This shell is the chassis of a 270 g battery toy that drives indoors and may fall 0.9 m. Datum: floor z = 0, x across, y rearward, in mm. It carries:

- the upper shell at z 48.5, outline 67 wide, y −41.2 to 55, with screw bosses at (±25, −34.3) and (±27.8, 46.5);
- a 4 mm cross shaft at y 0, z 48.5, whose 8.5 mm hubs leave through both sides;
- a gearbox on z 28, with screws at (19.5, −21), (−26.8, −21), (26.4, 30.5) and 2.05 mm locating holes at (1.5, −1.2), (18, 26);
- a 28 mm turret at (0, −23), hidden but free to swivel;
- 16 mm rear wheels on 2 mm pins at y 33, z 8;
- three AA cells fore and aft, axes at z 19, 14.7 apart, centred on y 24, loaded from below;
- a 28 mm speaker facing rearward at x 8.5;
- a battery door of 46.2 × 55.4 mm under the cells, with three tongues on its −x side and an M2 screw at (26.8, 24), whose nut drops in from above and is kept in by a peg under the gearbox;
- four contact plates 0.4 mm thick, pushed up from below at the ends of the cells, two of them with a tag through the roof;
- a front lens across the seam, 49.4 wide, z 36.5 to 58.8, with its back at y −38.2;
- an upright sound board, 22 × 32 × 1.6 mm, at x −11 with its front face at y 43, whose switch lever leaves through the back at x −13.5, z 48.5;
- two upright side lamp boards, 30 × 28 × 1.6 mm, with their inner faces at x ±29.3.

We need 200,000 a year.

One shell has to locate everything, so it is an ABS injection moulding with 1.7 mm walls, open at the top. The hubs leave exactly at the seam, so their holes are half notches in the rim. Only the pin holes and the 19 sound holes of 1.8 mm in the back wall need slides.

The bay for the cells is 44.6 mm wide, and its 1.5 mm roof ends at z 28, where the gearbox sits. Two tapered dowels there enter the gearbox easily and centre it as the screws pull down.

A round skirt hides the turret. It is 30 mm inside, which leaves 1 mm all round, and ends 5.3 mm above the floor. Lugs below the floor of the shell hold the wheel pins in 1.97 mm bores.

Screw wells rise from below to 1.8 mm under the seam, so short screws reach the upper shell. A lip 1.2 mm high lines the two rims up.

The part in build123d (millimetres):

```python
"""Lower body."""

import math
from functools import cache
from build123d import *

WALL = 1.5
DRAFT = 0.6  # degrees, on ribs and bosses
SLOPE = math.tan(math.radians(DRAFT))
UP = (Align.CENTER, Align.CENTER, Align.MIN)
SIDES = (1, -1)
PILOT_D, CLEAR_D, BOSS_D, WELL_D, TUBE_D = 1.8, 2.5, 4.8, 4.6, 7.3
SEAT = 1.8  # what a screw's head bears on
BODY_W, BODY_WALL, BODY_EDGE, BODY_DRAFT = 67, 1.7, 3, 1
FRONT, BOTTOM, DECK = -41.2, 10, 66.5
SPLIT = 48.5  # the shells part at the height of the rings' axis
BACK, BACK_R = 55, 14
NOSE_R, CURL_Z, CURL_Y, KEEL_R = 7.5, 41, -24, 3.5
NOSE_RAKE = {1: 4, -1: 2}  # degrees that the front leans in above and below the seam
LIP_H, LIP_INSET = 1.2, 1
CHIN_TOP_W, CHIN_LOW_W, CHIN_LOW, CHIN_Y = 28, 22, 20, -39.9
TURRET_Y, SKIRT_D, SKIRT_LOW, SKIRT_WALL = -23, 32.6, 5.3, 1.3
FRONT_SCREW = (25, -34.3)
REAR_SCREW = (27.8, 46.5)
BODY_SCREWS = [(s * x, y) for x, y in (FRONT_SCREW, REAR_SCREW) for s in SIDES]
WINDOW_Y, WINDOW = 9.5, (6, 17)  # the side lamps shine through two of these
SADDLE_X, SADDLE_T, SADDLE_L = 24.3, 1.4, 8  # bearings of the cross shaft
LENS_CORNERS = [(15, 36.5), (24.7, 43), (24.7, 52.5), (18.5, 58.8)]
LENS_BACK = -38.2
LENS_TAB = (3, 8)
RING_HUB_D = 8.5
CELL_PITCH = 14.7
CELL_Z = 19
BAY_W, BAY_Y0, BAY_Y1, BAY_ROOF, BAY_TOP = 44.6, -3.7, 51.7, 26.5, 28
BAY_Y, BAY_L, DOOR_SEAT = (BAY_Y0 + BAY_Y1) / 2, BAY_Y1 - BAY_Y0, BOTTOM + WALL
DOOR_W, DOOR_PLAY, DOOR_SCREW, DOOR_EAR, DOOR_EAR_W, DOOR_EAR_T = 46.2, 0.2, (26.8, BAY_Y), 3, 11, 2.3
EAR_SEAT = BOTTOM + DOOR_EAR_T
EAR_NOTCH = (1.8, 4.8)
WASHER_D = 4
WASHER_T = 0.4
NUT_Z = EAR_SEAT + 2
NUT_KEEPER = 16.5
TONGUES = [BAY_Y + k * 15 for k in (-1, 0, 1)]
TONGUE_W = 6
TONGUE_T = 2.2
CONTACT_T = 0.4
CONTACT_W = 10
TAG_W = 3.2
TAG_SLOT = 1.9
WHEEL_D = 16
AXLE_Z = WHEEL_D / 2
REAR_Y, REAR_X = 33, 30.5
LUG_X = 23.8
REAR_PIN_X = LUG_X + 0.6
SHAFT_D = 2
CROSS_D = 4
LIGHT_PRESS = 0.03
PLAY = 0.15
BOX_SCREWS = [(19.5, -21), (-26.8, -21), (26.4, 30.5)]
LID_DOWELS = [(1.5, -1.2), (12.8, -30.8)]
DOWEL_D = 2
DOWEL_L = 2.2
DOWEL_TAPER = 0.3
BOX_DOWELS = [LID_DOWELS[0], (18, 26)]
BOARD_T, SLOT_PLAY, EDGE_PLAY = 1.6, 0.25, 0.4
SIDE_BOARD = (30, 28)
SIDE_BOARD_X = 29.3
MAIN_BOARD, MAIN_BOARD_X, MAIN_BOARD_Y = (22, 32), -11, 43
SWITCH_X = -13.5
SWITCH_LEVER = (4, 3, 4)
SWITCH_TRAVEL = 4
SPEAKER_D = 28
SPEAKER_AT = (8.5, 51, BAY_TOP + SPEAKER_D / 2)
GRILLE_Z, GRILLE_HOLE, GRILLE_ROUNDS = 38.8, 1.8, [(0, 1), (3.6, 6), (7, 12)]  # radius and count of each round of sound holes


def level(z, toward):
    """The level plane at z, looking toward that height."""
    return Plane((0, 0, z), (1, 0, 0), (0, 0, 1 if toward > z else -1))


def block(x, y, w, l, root, tip, mode=Mode.ADD, draft=DRAFT):
    """A rib or pocket from root to tip in z, w by l at its tip and wider at its root."""
    grow = 2 * abs(tip - root) * math.tan(math.radians(draft))
    with BuildSketch(level(root, tip).shift_origin((x, y, root))) as foot:
        Rectangle(w + grow, l + grow)
    extrude(foot.sketch, abs(tip - root), taper=draft, mode=mode)


def post(x, y, d, root, tip, mode=Mode.ADD):
    """A round boss or well from root to tip in z, d across at its tip."""
    add(Solid.make_cone(d / 2 + abs(tip - root) * SLOPE, d / 2, abs(tip - root), level(root, tip).shift_origin((x, y, root))), mode=mode)


def rod(d, a, b, mode=Mode.ADD):
    """A plain cylinder from point a to point b."""
    way = Vector(b) - Vector(a)
    add(Solid.make_cylinder(d / 2, way.length, Plane(a, z_dir=way)), mode=mode)


def bore(d, a, b):
    rod(d, a, b, Mode.SUBTRACT)


def pilot(mouth, floor):
    """The drafted hole that a tapping screw cuts its thread in."""
    way, r = Vector(floor) - Vector(mouth), PILOT_D / 2 + 0.04
    add(Solid.make_cone(r, r - way.length * SLOPE, way.length, Plane(mouth, z_dir=way)), mode=Mode.SUBTRACT)


def dowels(places, z):
    """Locating pins that stand on z. They taper, so that they always enter and the screws draw them home."""
    with Locations(*[(x, y, z) for x, y in places]):
        Cone(DOWEL_D / 2, (DOWEL_D - DOWEL_TAPER) / 2, DOWEL_L, align=UP)


@cache
def body_skin(way, inset=0):
    """The body above (1) or below (-1) its seam, or a skin so far inside it."""
    lean, rake = (math.tan(math.radians(a)) for a in (BODY_DRAFT, NOSE_RAKE[way]))
    far, past = DECK if way > 0 else BOTTOM, 5
    with BuildPart() as skin:
        with BuildSketch(Plane.YZ) as side:  # it runs on past the seam
            with BuildLine():
                nose = (FRONT - rake * past, SPLIT - way * past)
                tail = [(BACK + lean * past, SPLIT - way * past), (BACK - lean * abs(far - SPLIT), far)]
                if way > 0:
                    Polyline(nose, *tail, (FRONT + rake * (DECK - SPLIT), DECK), close=True)
                else:
                    bow = Line(nose, (FRONT + rake * (SPLIT - CURL_Z), CURL_Z))
                    TangentArc(bow @ 1, (CURL_Y, BOTTOM), tangent=bow % 1)
                    Polyline(nose, *tail, (CURL_Y, BOTTOM))
            make_face()
            for end, radius in zip((0, -1), (NOSE_R, BACK_R) if way > 0 else (KEEL_R, KEEL_R)):
                fillet(side.vertices().group_by(Axis.Y)[-(way > 0)].sort_by(Axis.X)[end], radius)
            if inset:
                offset(amount=-inset, kind=Kind.INTERSECTION)
        extrude(amount=BODY_W, both=True)
        split(bisect_by=level(SPLIT, SPLIT + way))
        for s in SIDES:
            split(bisect_by=Plane((s * (BODY_W / 2 - inset), 0, SPLIT), z_dir=(s, 0, way * lean)), keep=Keep.BOTTOM)
        flanks = skin.faces().sort_by(Axis.X)
        fillet([e for f in (flanks[0], flanks[-1]) for e in f.edges() if abs(e.center().Z - SPLIT) > 0.01], BODY_EDGE - inset)
    return skin.part


def seam_ring(outer, inner, high, mode):
    """The lip, or its rebate, between two insets from the seam's outline."""
    with BuildSketch(Plane.XY.offset(SPLIT)) as ring:
        with Locations((0, (FRONT + BACK) / 2)):
            for inset, how in ((outer, Mode.ADD), (inner, Mode.SUBTRACT)):
                RectangleRounded(BODY_W - 2 * inset, BACK - FRONT - 2 * inset, BODY_EDGE - inset, mode=how)
    extrude(ring.sketch, high, mode=mode)


def lens_outline(y, inset):
    with BuildSketch(Plane.XZ.offset(-y)) as outline:
        with BuildLine():
            Polyline(*LENS_CORNERS, *[(-x, z) for x, z in LENS_CORNERS[::-1]], close=True)
        make_face()
        offset(amount=-inset, kind=Kind.INTERSECTION)
    return outline.sketch


def seam_slot(middle, w, low, high):
    """The outline of an upright slot, with draft away from the seam."""
    edge = [(w / 2 - abs(z - SPLIT) * math.tan(math.radians(BODY_DRAFT)), z) for z in (low, SPLIT, high)]
    return Face(Wire.make_polygon([*[(middle + u, z) for u, z in edge], *[(middle - u, z) for u, z in edge[::-1]]]))


def body_openings(reach=3):
    """Lens window, hub holes, lamp windows and switch slot: all lie across the seam, and run so far past the walls."""
    with BuildPart() as openings:
        extrude(lens_outline(LENS_BACK, -0.1), FRONT - LENS_BACK - reach, dir=(0, 1, 0))
        for s in SIDES:
            rod(RING_HUB_D + 0.55, (s * (BODY_W / 2 - 2.5), 0, SPLIT), (s * (BODY_W / 2 + reach), 0, SPLIT))  # runs free, and backs the hub when a ring is leant on
            with BuildSketch(Plane.YZ.offset(s * (BODY_W / 2 - 2.5))):
                add([seam_slot(t * WINDOW_Y, WINDOW[0], SPLIT - WINDOW[1] / 2, SPLIT + WINDOW[1] / 2) for t in SIDES])
            extrude(amount=2.5 + reach, dir=(s, 0, 0))
        with BuildSketch(Plane.XZ.offset(3 - BACK)):
            add(seam_slot(SWITCH_X, SWITCH_LEVER[0] + SWITCH_TRAVEL + 1, SPLIT - 2, SPLIT + 2))
        extrude(amount=3 + reach, dir=(0, 1, 0))
    return openings.part


def sound_holes():
    """Round holes before the speaker, all in the lower shell's unbroken back wall"""
    with BuildPart() as holes:
        with BuildSketch(Plane.XZ.offset(BODY_WALL + 0.8 - BACK)):
            with Locations((SPEAKER_AT[0], GRILLE_Z)):
                for radius, count in GRILLE_ROUNDS:
                    with PolarLocations(radius, count):
                        Circle(GRILLE_HOLE / 2)
        extrude(amount=BODY_WALL + 2, dir=(0, 1, 0))
    return holes.part


def chin(inset=0):
    """The raised panel under the lens and the skirt that it runs into."""
    top, low = LENS_CORNERS[0][1] + 1, CHIN_LOW + inset
    with BuildPart() as nose:
        for z, w, y in ((low, CHIN_LOW_W, CHIN_Y), (top, CHIN_TOP_W, FRONT - 0.4)):
            with BuildSketch(Plane.XY.offset(z)):
                with Locations((0, y + inset)):
                    RectangleRounded(w - 2 * inset, 12, max(1.8 - inset, 0.4), align=(Align.CENTER, Align.MIN))
        loft(ruled=True)
        post(0, TURRET_Y, SKIRT_D - 2 * min(inset, SKIRT_WALL), CHIN_LOW + 4, SKIRT_LOW - bool(inset))
    return nose.part


def shared_ribs(way):
    """Takes from a shell's room what both shells have: shaft saddles and the channels of the side boards"""
    root = SPLIT + way * (DECK - SPLIT if way > 0 else SPLIT - BOTTOM)
    for s in SIDES:
        block(s * SADDLE_X, 0, SADDLE_T, SADDLE_L, root, SPLIT - way, Mode.SUBTRACT)
        for t in SIDES:
            block(s * (SIDE_BOARD_X + 1.2), t * (SIDE_BOARD[0] / 2 + 0.1), 5.2, 2.8, root, SPLIT - way, Mode.SUBTRACT)


def shared_seats(way):
    for s in SIDES:
        bore(CROSS_D + PLAY, (s * (SADDLE_X - 2), 0, SPLIT), (s * (SADDLE_X + 2), 0, SPLIT))
        block(s * (SIDE_BOARD_X + BOARD_T / 2), 0, BOARD_T + SLOT_PLAY, SIDE_BOARD[0] + EDGE_PLAY, SPLIT - way * 2, SPLIT + way * (SIDE_BOARD[1] / 2 + (way > 0) * EDGE_PLAY), Mode.SUBTRACT)


def wheel_arch(s, by=0, mode=Mode.SUBTRACT):
    add(Solid.make_cone(WHEEL_D / 2 + 0.9 + by, WHEEL_D / 2 + 1.1 + by, 8, Plane((s * (REAR_X - 0.35 - by), REAR_Y, AXLE_Z), (-s * 1.5 * SLOPE, 0, -1), (s, 0, -1.5 * SLOPE))), mode=mode)


def door_plate(z, play, mode):
    """The door's plate and its thicker ear from z up, or their recess."""
    with BuildSketch(Plane.XY.offset(z)) as plate:
        with Locations((0, BAY_Y)):
            RectangleRounded(DOOR_W + 2 * play, BAY_L + 2 * play, 0.6)
    with BuildSketch(Plane.XY.offset(z)) as lug:
        with Locations((DOOR_SCREW[0] - DOOR_EAR, DOOR_SCREW[1])):
            RectangleRounded(4 * DOOR_EAR + 2 * play, DOOR_EAR_W + 2 * play, DOOR_EAR + play)
    extrude(plate.sketch, WALL, mode=mode)
    extrude(lug.sketch, DOOR_EAR_T, mode=mode)


def contact_places():
    """Middle, width and end (-1 front, 1 rear) of each contact plate."""
    return [(end * off, w, end) for end in SIDES for off, w in ((CELL_PITCH / 2, CELL_PITCH + CONTACT_W), (-CELL_PITCH, CONTACT_W))]


def contact_y(end):
    return BAY_Y + end * (BAY_L - CONTACT_T) / 2


def battery_bay():
    """The room for the cells, with slots for the contacts and ribs between the cells"""
    with BuildPart() as bay:
        block(0, BAY_Y, BAY_W, BAY_L + 0.04, BOTTOM - 1, BAY_ROOF)
        for end in SIDES:
            block(0, BAY_Y + end * (BAY_L / 2 - 0.35), BAY_W + 2, 2.25, BAY_ROOF + 0.5, CELL_Z - 1, Mode.SUBTRACT)
        for x, w, end in contact_places():  # leaves a keeper before each edge of the plate
            block(x, contact_y(end) - end * 1.78, w - 2.2, 4, BOTTOM - 1, BAY_ROOF)
        for s in SIDES:
            block(s * CELL_PITCH / 2, BAY_Y, 1.1, BAY_L - 16, BAY_ROOF + 0.5, BAY_ROOF - 3.5, Mode.SUBTRACT)
        for x, w, end in contact_places():
            block(x, contact_y(end), w + 0.04, CONTACT_T + 0.04, BOTTOM - 1, BAY_ROOF)
    return bay.part


def tongue_window(y):
    with BuildPart() as window:
        block(-BAY_W / 2 - 0.9, y, 2.2, TONGUE_W + 0.6, BOTTOM - 1, DOOR_SEAT + TONGUE_T + 0.9)
    return window.part


with BuildPart() as room:
    add(body_skin(-1, BODY_WALL))
    add(chin(BODY_WALL))
    block(0, BAY_Y + 2, BAY_W + 2 * WALL, BAY_L + 2 * WALL + 4, BOTTOM, BAY_TOP, Mode.SUBTRACT)
    shared_ribs(-1)
    for s in SIDES:
        x, y = FRONT_SCREW
        post(s * x, y, TUBE_D, BOTTOM, SPLIT + 1, Mode.SUBTRACT)
        block(s * (x + 0.9), LENS_BACK, 1.6, 4, BOTTOM, SPLIT - LENS_TAB[1] / 2 - 0.2, Mode.SUBTRACT)
        x, y = REAR_SCREW
        block(s * (x + 0.3), y, TUBE_D + 1.8, TUBE_D, BOTTOM, SPLIT + 1, Mode.SUBTRACT)
        wheel_arch(s, WALL)
        block(MAIN_BOARD_X + s * (MAIN_BOARD[0] / 2 + 0.3), MAIN_BOARD_Y + BOARD_T / 2, 3.2, BOARD_T + 2.8, BAY_ROOF, SPLIT - 5, Mode.SUBTRACT)
        block(SPEAKER_AT[0] + s * SPEAKER_D / 2, SPEAKER_AT[1] + 0.4, 3, 5.8, BOTTOM, SPLIT - 2, Mode.SUBTRACT)
    for x, y in BOX_SCREWS:
        post(x, y, BOSS_D, BOTTOM, BAY_TOP, Mode.SUBTRACT)
    block(BOX_SCREWS[2][0] - 1.8, BOX_SCREWS[2][1], 3, BOSS_D - 0.6, BOTTOM, BAY_TOP, Mode.SUBTRACT)  # ties that boss to the bay
    post(*DOOR_SCREW, 7, BOTTOM, NUT_KEEPER + 0.3, Mode.SUBTRACT)
    block(*DOOR_SCREW, 2 * DOOR_EAR + 3.6, DOOR_EAR_W + 3.6, BOTTOM, EAR_SEAT + WALL, Mode.SUBTRACT)  # over the door's ear
with BuildPart() as lower:
    add(body_skin(-1))
    add(chin())
    add(room.part, mode=Mode.SUBTRACT)
    seam_ring(LIP_INSET + 0.05, BODY_WALL - 0.02, LIP_H, Mode.ADD)
    add(body_openings(), mode=Mode.SUBTRACT)
    add(sound_holes(), mode=Mode.SUBTRACT)
    shared_seats(-1)
    dowels(BOX_DOWELS, BAY_TOP)
    for x, y in BODY_SCREWS:
        post(x, y, WELL_D, BOTTOM - 1, SPLIT - SEAT, Mode.SUBTRACT)
        bore(CLEAR_D, (x, y, SPLIT - 3), (x, y, SPLIT))
    for x, y in BOX_SCREWS:
        pilot((x, y, BAY_TOP), (x, y, BAY_TOP - 14))
    # battery bay with the door's seat, its nut and the windows for its tongues
    add(battery_bay(), mode=Mode.SUBTRACT)
    door_plate(BOTTOM, DOOR_PLAY, Mode.SUBTRACT)
    block(DOOR_SCREW[0] + DOOR_EAR, DOOR_SCREW[1] + EAR_NOTCH[1] / 2, *EAR_NOTCH, BOTTOM - 1, EAR_SEAT, Mode.SUBTRACT)  # opens the ear's recess into the wheel arch
    add([tongue_window(y) for y in TONGUES], mode=Mode.SUBTRACT)
    bore(2.2, (*DOOR_SCREW, BOTTOM), (*DOOR_SCREW, BAY_TOP))
    post(*DOOR_SCREW, WASHER_D + 0.6, BOTTOM, EAR_SEAT + WASHER_T + 0.2, Mode.SUBTRACT)
    with BuildSketch(Plane.XY.offset(NUT_Z)):
        with Locations(DOOR_SCREW):
            RegularPolygon(2.06, 6, major_radius=False)  # keys an ISO 4032 M2 nut; the gearbox's peg keeps it in
    extrude(amount=4, mode=Mode.SUBTRACT)
    for end in SIDES:  # each tag comes up through the roof with its lead already soldered on
        block(-end * CELL_PITCH, contact_y(end) - end * (TAG_SLOT / 2 - 0.25), TAG_W + 0.4, TAG_SLOT, BAY_ROOF - 1, BAY_TOP + 0.1, Mode.SUBTRACT)
    # slots of the sound board and of the speaker's 28 mm rim
    block(MAIN_BOARD_X, MAIN_BOARD_Y + BOARD_T / 2, MAIN_BOARD[0] + EDGE_PLAY, BOARD_T + SLOT_PLAY, SPLIT, BAY_TOP, Mode.SUBTRACT)
    block(SPEAKER_AT[0], SPEAKER_AT[1] - 0.55, SPEAKER_D + EDGE_PLAY, 1.1 + SLOT_PLAY, SPLIT, BAY_TOP, Mode.SUBTRACT)
    for s in SIDES:  # lugs for the rear wheels' pins
        wheel_arch(s)
        block(s * (LUG_X + REAR_X - 0.4) / 2, REAR_Y, REAR_X - 0.4 - LUG_X, 4.6, BOTTOM + 0.5, AXLE_Z - 2.4)
        bore(SHAFT_D - LIGHT_PRESS, (s * REAR_PIN_X, REAR_Y, AXLE_Z), (s * REAR_X, REAR_Y, AXLE_Z))

result = lower.part
```
